Turning a handwheel must raise or lower a 7.3 kg slider on two columns by 80 mm and leave it where it stops. The screw for this stands upright on a washer with an 8.4 mm hole, above a footstep bush of 8 mm bore and 8 mm length. Measured up from the washer, a second bush of 10 mm bore shows its flange face at 135 mm, and the handwheel's hub starts at 150, with a 10 mm bore 22 deep and an M5 set screw 10 mm up. The slider's nut is M12 and 18 mm long. In a fault the slider pushes up with 480 N. We need 60 a year, for a shop where nobody will oil them often.

The columns guide the slider and keep it from turning with the screw. The screw has to carry and stop it, so I turn all of that in one piece from stainless 303. M12 x 1.75 has a lead angle of about 3°, well below the friction angle, so the slider stays put.

The lower shoulder stands on the washer with a ring from 8.4 to 10.4 mm: 72 N / 29.5 mm² = 2.4 MPa. Below it a 7.95 mm journal runs in the footstep bush.

A 16 mm collar above the thread has two jobs. Its top stops the screw from lifting through the upper bush, with 0.5 mm of float. Its underside ends the nut's travel: 98 mm from collar to washer, less the 18 mm nut, gives the 80. The 9.95 mm stem has a flat for the handwheel's set screw.

CAD program (build123d, mm):

```python
"""Height screw. It stands on the washer with its lower shoulder, at z = -134.5; its collar, whose top is z = 0, keeps it from lifting through the upper bush."""

from build123d import *

ABOVE = (Align.CENTER, Align.CENTER, Align.MIN)
BOTH = (-1, 1)
PLAY = 0.05  # off the shaft in running and locating fits
LEAD = 0.5  # lead-in chamfer
THRUST_BORE = 10
THRUST_D = 16
HEIGHT_THREAD = 12
HEIGHT_SCREW_L = 134.5
HEIGHT_COLLAR = 36.5
HEIGHT_STEM = 36
HEIGHT_FLAT, HEIGHT_FLAT_Z, HEIGHT_FLAT_L = 4, 25, 8
FOOTSTEP_BORE = 8
FOOTSTEP_L = 8


def section(*corners):
    """Half section of a turned piece, from corners (diameter, z) or (diameter, z, chamfer)."""
    spots, points = [Vector(c[0] / 2, c[1]) for c in corners], []
    for k, corner in enumerate(corners):
        here, near = spots[k], (spots[k - 1], spots[(k + 1) % len(spots)])
        points += [here + (p - here).normalized() * corner[2] for p in near] if len(corner) > 2 else [here]
    return Plane.XZ * Face(Wire.make_polygon(points))


def flats(across, z0, z1, sides=BOTH):
    """Spanner or set-screw flats that face along y."""
    with Locations(*[(0, j * (across / 2 + 5), z0) for j in sides]):
        Box(30, 10, z1 - z0, align=ABOVE, mode=Mode.SUBTRACT)


stem, relief = THRUST_BORE - PLAY, -HEIGHT_COLLAR - 4
journal, foot = FOOTSTEP_BORE - PLAY, -HEIGHT_SCREW_L - FOOTSTEP_L
with BuildPart() as screw:
    revolve(section((0, foot), (journal, foot, LEAD), (journal, -HEIGHT_SCREW_L), (HEIGHT_THREAD, -HEIGHT_SCREW_L, 0.8), (HEIGHT_THREAD, relief),
                    (9.5, relief), (9.5, -HEIGHT_COLLAR), (THRUST_D, -HEIGHT_COLLAR), (THRUST_D, 0), (stem, 0), (stem, HEIGHT_STEM, LEAD),
                    (0, HEIGHT_STEM)), Axis.Z)
    flats(2 * HEIGHT_FLAT, HEIGHT_FLAT_Z - HEIGHT_FLAT_L / 2, HEIGHT_FLAT_Z + HEIGHT_FLAT_L / 2, [1])

result = screw.part
```
